A vertical lead screw that lifts the head of a laboratory machine turns in two angular-contact bearings, 12 x 32 x 10 mm each. They sit flush in a 32 mm bore in the top of an aluminium block, and this part keeps them there. Measured from the screw's axis and the block's top face, the face is 61.6 mm wide and 63 mm deep, and the screw's 18 mm shoulder rises through the middle. At the bottom of the stroke the nut's screw heads come down to 6 mm above the block. The head's weight presses the bearings into the block; a hand caught under the head takes 90 N off that weight, and a full jam pulls them up with 1,600 N. It is dry inside the column. We build 150 machines a year, one piece in each.

Only 6 mm is free above the block, fixing screws included, so the cap is a flat piece of 2.28 mm steel sheet. With M4 button heads it stands 4.5 mm high. It is laser-cut, 48 mm square with 6 mm corners, and zinc-plated.

The 27 mm hole clears the turning shoulder by 4.5 mm all round and still covers the outer rings from 27 to 32 mm. Four 4.5 mm holes lie on the diagonals at 24 mm radius, where the square has most material.

A caught hand's 90 N is harmless. A full jam is not: the bearing pushes all round its 32 mm edge, but only four screws hold the cap. On each half of the cap, 800 N acts 10.2 mm from the centre line and two screws hold at 17 mm. That gives 800 x (17 - 10.2) / 2 = 2,720 N mm on each 10.5 x 2.28 mm section, about 300 MPa, which bends this soft sheet. Once it yields through its whole thickness, the section needs only 200 MPa, and the steel breaks at 270 MPa or more. The cap would still hold the bearings in, but it must be replaced after such a jam. So the soft sheet must give way to S355MC of the same thickness, which yields only at 355 MPa or more and springs back from 300 MPa; the shape stays.

The part in build123d (millimetres):

```python
"""Thrust cap. The screw's axis stands at x = 0, y = 175; z = 0 is the block's top face."""

import math
from build123d import *

Z = Vector(0, 0, 1)
BELOW = (Align.CENTER, Align.CENTER, Align.MAX)
CLEAR = {3: 3.4, 4: 4.5, 5: 5.5, 6: 6.6, 8: 9}
BRACKET_T = 2.28


def polar(r, count, first=0, at=(0, 0)):
    return [(at[0] + r * math.cos(a), at[1] + r * math.sin(a)) for k in range(count) for a in [math.radians(first + 360 * k / count)]]


LIFT_Y = 175
THRUST_SCREWS = polar(24, 4, 45, (0, LIFT_Y))


def facing(points, way):
    """A place at each point, with its z along way."""
    return [Location(Plane(origin=p, z_dir=way)) for p in points]


def on(z, points, way=Z):
    return facing([(x, y, z) for x, y in points], way)


def drill(places, d, depth):
    with Locations(*places):
        Cylinder(d / 2, depth, align=BELOW, mode=Mode.SUBTRACT)


def pad(width, y0, y1, r, z=0, x=0):
    with BuildSketch(Plane.XY.offset(z)) as outline:
        with Locations((x, (y0 + y1) / 2)):
            RectangleRounded(width, y1 - y0, r)
    return outline.sketch


with BuildPart() as cap:
    extrude(pad(48, LIFT_Y - 24, LIFT_Y + 24, 6), amount=BRACKET_T)
    drill(on(BRACKET_T, [(0, LIFT_Y)]), 27, BRACKET_T)
    drill(on(BRACKET_T, THRUST_SCREWS), CLEAR[4], BRACKET_T)

result = cap.part
```
